A stool's two low side rails need tying together at their middles by a single bar, fitted from below once the frame is glued. 600 a year, indoors.

Measured from the stool's middle and from the rails' outer lower edges, 48 mm above the floor:

- The rails are 22 mm thick and lean 4°, closer together at the top. Their outer faces are 395 mm apart at the datum height.
- Each rail has a notch in its underside, 41 mm wide, running right through its thickness. The level roof is 16 mm up.
- A 3.4 mm pilot for a 4.8 mm wood screw goes up into each roof, 185.3 mm from the middle. The screw has a 9.1 mm pan head, on a 15 x 1 mm washer against the bar's underside.
- The bar's underside should end level with the datum.
- Someone may stand on it: 883 N, anywhere along its length, including close to one rail.

The bar is acacia, 38 x 28 mm and 395 mm long, with its grain lengthwise. Standing at the middle gives 883 x 371 / 4 = 82 N·m between the screws, or 16 MPa.

Each end is cut down from the top to a 16 mm lap that fills the notch's height. The lap stays at the bottom, so the screw head's upward reaction closes the inner corner instead of splitting it open. With the whole 883 N at one end, and 11.6 mm from screw to shoulder, the lap sees 10 N·m, or 6 MPa.

The bar must rise into a frame that is already fixed, so it has play: 1.5 mm at each side of the notch and 0.5 mm at each shoulder. The shoulders slant 4° to stay parallel to the rails. The 6 mm screw holes leave room for the 4.8 mm screws to find their pilots. The washers must not be left out: they spread 883 N over 148 mm², or 6 MPa, where a bare head would press into the wood at 24 MPa.

It is sawn to length, then lapped, drilled and chamfered on the router.

The model, in CadQuery:

```python
"""Cross stretcher."""

from math import cos, radians, tan
import cadquery as cq

WIDTH = 340
HEIGHT = 440
LEAN = 4
STOCK = 22
EASE = 1  # chamfer on the edges that a hand meets
STRETCHER_Z = 48
CROSS_W = 38
CROSS_H = 28
LAP_H = 16
LAP_PLAY = 0.5
LAP_HOLE = 6
CROSS_L = WIDTH + 2 * (HEIGHT - STRETCHER_Z) * tan(radians(LEAN))
LAP_SCREW_Y = (CROSS_L - STOCK) / 2 - LAP_H * tan(radians(LEAN))


def lap_shoulder(z):
    """From the cross stretcher's middle to its leaning shoulder, z above its underside."""
    return CROSS_L / 2 - STOCK / cos(radians(LEAN)) - z * tan(radians(LEAN)) - LAP_PLAY


lap = (
    cq.Workplane("YZ")
    .polyline([
        (lap_shoulder(LAP_H), LAP_H),
        (CROSS_L / 2, LAP_H),
        (CROSS_L / 2, CROSS_H),
        (lap_shoulder(CROSS_H), CROSS_H),
    ])
    .close()
    .extrude(CROSS_W, both=True)
)

bar = (
    cq.Workplane("XY")
    .box(CROSS_W, CROSS_L, CROSS_H, centered=(True, True, False))
    .edges("|Y")
    .chamfer(EASE)
    .cut(lap)
    .cut(lap.mirror("XZ"))
    .faces("<Z")
    .workplane(origin=(0, 0, 0))
    .pushPoints([(0, LAP_SCREW_Y), (0, -LAP_SCREW_Y)])
    .hole(LAP_HOLE)
)

result = bar
```
